Air in a robot vacuum must pass from a rectangular filter to a round impeller, through a part that also closes the fan's housing, carries the fan's rear and keeps fingers off the blades. Take the fan's axis at the housing's open face as datum, with distances rearward: the housing is 64 mm across with a 60.4 mm bore and has screw posts for 2.2 mm screws at x ±34.6; the impeller's eye is 24 mm and its blades end 0.6 mm inside. The filter opening, 56 x 30 mm, is centred 7.8 mm above the axis, and its 3 mm wide soft seal needs a land 15.7 mm rearward that leans 5°, top toward the fan. Two rubber grommets for 6 mm holes in a 1.5 mm panel stand at x ±38.5, 7 mm rearward, with that panel's underside 10.5 mm below the axis. Suction may reach 3 kPa; 60,000 a year.

One moulding does all four jobs, which avoids joints that could leak. Glass-filled nylon keeps the 2 mm plate stiff: 3 kPa on the 56 x 30 mm opening is only 5 N, but the blades run 0.6 mm away.

A ring on the front enters the housing's bore and centres the plate. Behind it rises a rectangular funnel whose rim is 3 mm wide, as wide as the seal, and is cut at 5° to match the filter's face. Its opening is 55 x 29 mm, 0.5 mm smaller all round than the filter.

The filter sits higher than the fan, so 5 to 6 mm of the eye lies below the funnel. A small sloping chute covers that part and leads its air in.

Three bars 1.2 mm wide cross the eye, 4.6 mm apart, against fingers. A shelf on each side takes a grommet. The inside of the funnel leans 3°, because the mould's halves shut on each other there.

The model, in build123d:

```python
"""Fan inlet. Lid of the fan, and funnel from the filter to the impeller's eye; bars keep fingers from the blades.

Built about the fan's axis, from the housing's open face: z runs rearward and y down.
The places of the fan, its mounts, the filter and the dust case that holds it (BIN) are given in the robot, whose y runs rearward and z up.
"""

import math
from build123d import *

WALL = 2
THIN = 1.6
COVE, RIB_COVE = 1, 0.5  # inside corners of mouldings: between walls, and at the roots of ribs and lips
SHUT_OFF = 3
SMALL_CLEAR = 2.4
FAN_Y = -18
FAN_Z = 54
FAN_D = 64
FAN_L = 37
EYE_D = 24
FAN_EAR_X = 34.6
FAN_MOUNT = (38.5, 26)
FAN_MOUNT_Z = 42
GUARD_BARS = (-6.4, -0.6, 5.2)
GUARD_T = 1.2
GROMMET_HOLE = 6
GROMMET_T = 1.5
GROMMET_H = 4.5
FILTER_W = 56
FILTER_H = 30
FILTER_Z = 62
FILTER_TILT = 5
SEAL_W, SEAL_T, SEAL_SQUEEZE, FUNNEL_LESS = 3, 3, 0.85, 0.5  # open-cell sealing foam, 5 kPa at that squeeze (2 to 3 N a seal); the fan's funnel is so much smaller than the filter all round
BIN = [(-66, 35.6, 4), (43.3, 35.6, 4), (43.3, 101, 8), (32, 108.7, 8), (-32, 108.7, 10), (-66, 88.5, 10)]
BIN_Z = 43
BIN_TOP = 85.1


def pair(*points):
    """Each point and its mirror image across the middle."""
    return [(side * x, y) for x, y in points for side in (1, -1)]


def lean(height, draft=1):
    return height * math.tan(math.radians(draft))


def poly(points, grow=0):
    """A face through corners (x, y) or (x, y, radius), grown all round."""
    if sum(a[0] * b[1] - a[1] * b[0] for a, b in zip(points, [*points[1:], points[0]])) < 0:
        points = points[::-1]
    corners, runs = [Vector(p[0], p[1]) for p in points], []
    for k, corner in enumerate(corners):
        come, go = (corner - corners[k - 1]).normalized(), (corners[(k + 1) % len(corners)] - corner).normalized()
        turn = math.atan2(come.cross(go).Z, come.dot(go))
        out = Vector(come.Y + go.Y, -come.X - go.X).normalized()
        corner = corner + out * (grow / math.cos(turn / 2))
        r = points[k][2] if len(points[k]) > 2 else 0
        r = r and max(r + (grow if turn > 0 else -grow), 0.2)
        back, bulge = r * abs(math.tan(turn / 2)), math.copysign(r / math.cos(turn / 2) - r, turn)
        runs.append((corner - come * back, corner - out * bulge, corner + go * back) if r else (corner,))
    edges = []
    for run, following in zip(runs, [*runs[1:], runs[0]]):
        edges += [Edge.make_three_point_arc(*run)] if len(run) > 1 else []
        edges += [Edge.make_line(run[-1], following[0])] if (run[-1] - following[0]).length > 1e-6 else []
    return Face(Wire(edges))


def rect(x0, x1, y0, y1, r=0, grow=0):
    return poly([(x0, y0, r), (x1, y0, r), (x1, y1, r), (x0, y1, r)], grow)


def rects(x0, x1, y0, y1, r=0):
    """A rectangle on each side of the middle."""
    return [rect(x0, x1, y0, y1, r), rect(-x1, -x0, y0, y1, r)]


def centred(width, length, at=(0, 0), r=0, turn=0):
    return Pos(*at) * Rot(0, 0, turn) * rect(-width / 2, width / 2, -length / 2, length / 2, r)


def circle(d, at=(0, 0)):
    return Pos(*at) * Face(Wire.make_circle(d / 2))


def pad(faces, z0, z1, draft=0, on=Plane.XY, mode=Mode.ADD):
    """Extrudes faces from z0 to z1 above the plane, narrowing by the draft."""
    faces = faces if isinstance(faces, list) else [faces]
    extrude([on.offset(z0) * face for face in faces], amount=abs(z1 - z0), dir=on.z_dir * (1 if z1 > z0 else -1), taper=draft, mode=mode)


def pocket(faces, z0, z1, draft=0, on=Plane.XY):
    pad(faces, z0, z1, draft, on, Mode.SUBTRACT)


def boss(points, d, z0, z1, draft=0, on=Plane.XY, mode=Mode.ADD):
    """Round posts from z0 to z1, of diameter d at z1 and wider at z0 by the draft."""
    height, root = abs(z1 - z0), d / 2 + lean(abs(z1 - z0), draft)
    with Locations(*[on.location * Location((x, y, z0), (0 if z1 > z0 else 180, 0, 0)) for x, y in points]):
        if draft:
            Cone(root, d / 2, height, align=(Align.CENTER, Align.CENTER, Align.MIN), mode=mode)
        else:
            Cylinder(root, height, align=(Align.CENTER, Align.CENTER, Align.MIN), mode=mode)


def bore(points, d, z0, z1, draft=0, on=Plane.XY):
    boss(points, d, z0, z1, draft, on, Mode.SUBTRACT)


def turned(profile, at=(0, 0), mode=Mode.ADD):
    """Revolves a profile of (radius, z) about the upright through a point."""
    revolve(Pos(*at) * (Plane.XZ * poly(profile)), Axis((*at, 0), (0, 0, 1)), mode=mode)


def level(builder, *heights):
    """The edges that lie flat at these heights."""
    return [edge for edge in builder.edges() if any(all(abs((edge @ t).Z - z) < 1e-4 for t in (0, 0.4, 1)) for z in heights)]


def cove(builder, radius, edges):
    """Rounds those of the edges that are inside corners."""
    faces, corners = {}, []
    for face in builder.faces():
        for edge in face.edges():
            faces.setdefault(edge, []).append(face)
    for edge in edges:
        a, b = (faces[edge][k].normal_at(edge @ 0.5) for k in (0, -1))
        if a.get_angle(b) > 35 and builder.part.is_inside(edge @ 0.5 + (a - b) * 0.02):
            corners.append(edge)
    fillet(corners, radius)


ALONG_Y = Plane.XZ  # sketch in x and z; its heights run toward -y, which is up here
FAN_EARS = pair((FAN_EAR_X, 0))
FAN_SHELF = FAN_Z - FAN_MOUNT_Z - (GROMMET_H - GROMMET_T) / 2


def seal_land():
    """The plane of the funnel's rim, about the fan's lid; it leans as the dust case's front does."""
    return Plane((FAN * Pos(0, 0, FAN_L)).inverse() * BIN_FRONT * Pos(0, 0, SEAL_SQUEEZE - SEAL_T))


def funnel(grow, draft, root=0):
    """The inside or the outside of the funnel, from the lid up to its rim; the sizes hold at the rim."""
    rim = seal_land().origin
    with BuildPart() as tube:
        pad(Pos(0, rim.Y) * filter_plan(grow - FUNNEL_LESS + lean(rim.Z - WALL, draft)), WALL, rim.Z + 3, draft)
        if root:
            fillet(level(tube, WALL), root)
    return tube.part


def fan_mount_holes():
    return [circle(GROMMET_HOLE, at) for at in pair((FAN_MOUNT[0], FAN_MOUNT[1] - FAN_Y - FAN_L))]


def filter_plan(grow=0):
    return rect(-FILTER_W / 2, FILTER_W / 2, -FILTER_H / 2, FILTER_H / 2, 2, grow)


BIN_FLARE = lean(BIN_TOP - BIN_Z)


def bin_front(z):
    """The front of the case leans toward the fan, so that it meets the seal only in the last of its way down."""
    return BIN[0][1] - BIN_FLARE + lean(BIN_TOP - z, FILTER_TILT)


BIN_FRONT = Location((0, bin_front(FILTER_Z), FILTER_Z), (FILTER_TILT - 90, 0, 0))
FAN = Plane((0, FAN_Y, FAN_Z), (1, 0, 0), (0, 1, 0)).location

shelf, mount = FAN_SHELF, FAN_MOUNT[1] - FAN_Y - FAN_L
eye, rim = EYE_D / 2, seal_land().origin
with BuildPart() as inlet:
    pad([circle(FAN_D), Pos(0, rim.Y) * filter_plan(SEAL_W + RIB_COVE), rect(-FAN_EAR_X - 3, FAN_EAR_X + 3, -3, 3, 2.9), rect(-FAN_MOUNT[0] - 5.8, FAN_MOUNT[0] + 5.8, shelf - 6.5, shelf + 0.8)], 0, WALL)
    turned([(FAN_D / 2 - 3.2, 0), (FAN_D / 2 - 3.2, -1.5), (FAN_D / 2 - 2, -1.5), (FAN_D / 2 - 1.9, 0)])
    cove(inlet, RIB_COVE, [edge for edge in level(inlet, 0) if edge.length < math.pi * (FAN_D - 6)])
    add(funnel(SEAL_W, 0.6))
    pocket(centred(2 * FAN_D, FAN_D), 0, 6, on=seal_land())
    turned([(0, WALL), (eye + THIN, WALL), (eye + THIN - 0.1, 5.6), (8.4, 11), (0, 11)])  # chute to the part of the eye that lies below the filter
    pad(rects(FILTER_W / 2 - 2, FAN_MOUNT[0] + 5, shelf - GROMMET_T - 0.1, shelf + 0.08), WALL, mount + 5, 0.55)
    cove(inlet, RIB_COVE, level(inlet, WALL))
    add(funnel(0, -SHUT_OFF, COVE), mode=Mode.SUBTRACT)
    turned([(0, 0), (eye, 0), (eye - 0.1, 5), (7.6, 9.4), (0, 9.4)], mode=Mode.SUBTRACT)
    pad([centred(EYE_D + 1, GUARD_T, (0, y)) for y in GUARD_BARS], 0, WALL)
    bore(FAN_EARS, SMALL_CLEAR, 0, WALL)
    pocket(fan_mount_holes(), -shelf - 1, -shelf + WALL + 1, on=ALONG_Y)

result = inlet.part
```
